- Hangs a side brush unit on the scrub deck of a floor robot, and lets it down by 20 mm as its bristles wear.
- Datum: the brush arm's post; x along the robot, heights from the plane of new bristle tips.
- Above: the unit's 8 mm steel base plate, underside at 186.
- Inboard: the deck's upright lug, whose face is 81 mm from the post's axis. It has two M8 threads at x = -17 and +17, at height 105 with new bristles. The screws have 16 mm washers.
- The swinging arm stays within about 70 mm of the post's axis on this side.
- Loads: the unit's 35 N at 75 mm from this part, 45 N of drag at the bristle tips, and 8 N m of brush torque.
- Always wet in use. 400 a year.

Wear adjustment needs only a plate with two upright slots. As the unit sinks, the fixed screws move up in it, so the slots run upward from 105 to 125 between centres: exactly the 20 mm asked. They are 8.4 mm wide for M8.

The plate is 6 mm S235, laser cut, 60 mm wide and 94 mm high. Its top edge is welded under the base plate. The width leaves 5 mm beside each washer, and the foot ends 13 mm below the lowest screw position.

Its weakest section is across the slots: 43 x 6 mm, or 259 mm³. The load comes in from the base plate above, so the 45 N of drag has its longest lever there at the slots' upper ends, 125 mm over the bristle tips. With the unit's weight at 75 mm it makes 8.3 N m and so about 32 MPa. At the weld, 186 mm up, it is 11 N m on 360 mm³, or 31 MPa. The brush turns 110 mm ahead of the post, so the drag adds 5 N m to its torque of 8 N m, and 13 N m twist the plate. If the 25.6 mm strip between the slots bore all of that, its shear would be about 50 MPa. Bending and twist together then come to some 92 MPa, against a yield of 235 MPa. The friction of two M8 screws holds the height. Tumbling rounds the edges, and powder coat protects the steel once it is welded.

CAD program (build123d, mm):

```python
"""Brush slide. Hangs under the brush plate, and is screwed to the deck through its slots. Drawn flat: y is the height, z the thickness."""

from build123d import *

ARM_TOP = 177
POST_COLLAR = 9
ARM_PLATE_Z = ARM_TOP + POST_COLLAR
SLIDE_T = 6
SLIDE_SCREWS = [(-17, 105), (17, 105)]
BRUSH_WEAR = 20
CUT = Mode.SUBTRACT


def polygon(corners):
    """A face through corners (x, y), or (x, y, radius) where they are rounded."""
    face = Face(Wire.make_polygon([c[:2] for c in corners]))
    for c in corners:
        if len(c) > 2:
            face = face.fillet_2d(c[2], [face.vertices().sort_by_distance((*c[:2], 0))[0]])
    return face if face.normal_at().Z > 0 else -face


class Outline(BaseSketchObject):
    """A polygon with rounded corners."""

    def __init__(self, *corners, mode=Mode.ADD):
        super().__init__(polygon(corners), mode=mode)


with BuildPart() as slide:
    with BuildSketch():
        Outline((-30, ARM_PLATE_Z), (-30, SLIDE_SCREWS[0][1] - 13, 6), (30, SLIDE_SCREWS[0][1] - 13, 6), (30, ARM_PLATE_Z))
        with Locations(*((x, z + BRUSH_WEAR / 2) for x, z in SLIDE_SCREWS)):
            SlotCenterToCenter(BRUSH_WEAR, 8.4, rotation=90, mode=CUT)
    extrude(amount=SLIDE_T)

result = slide.part
```
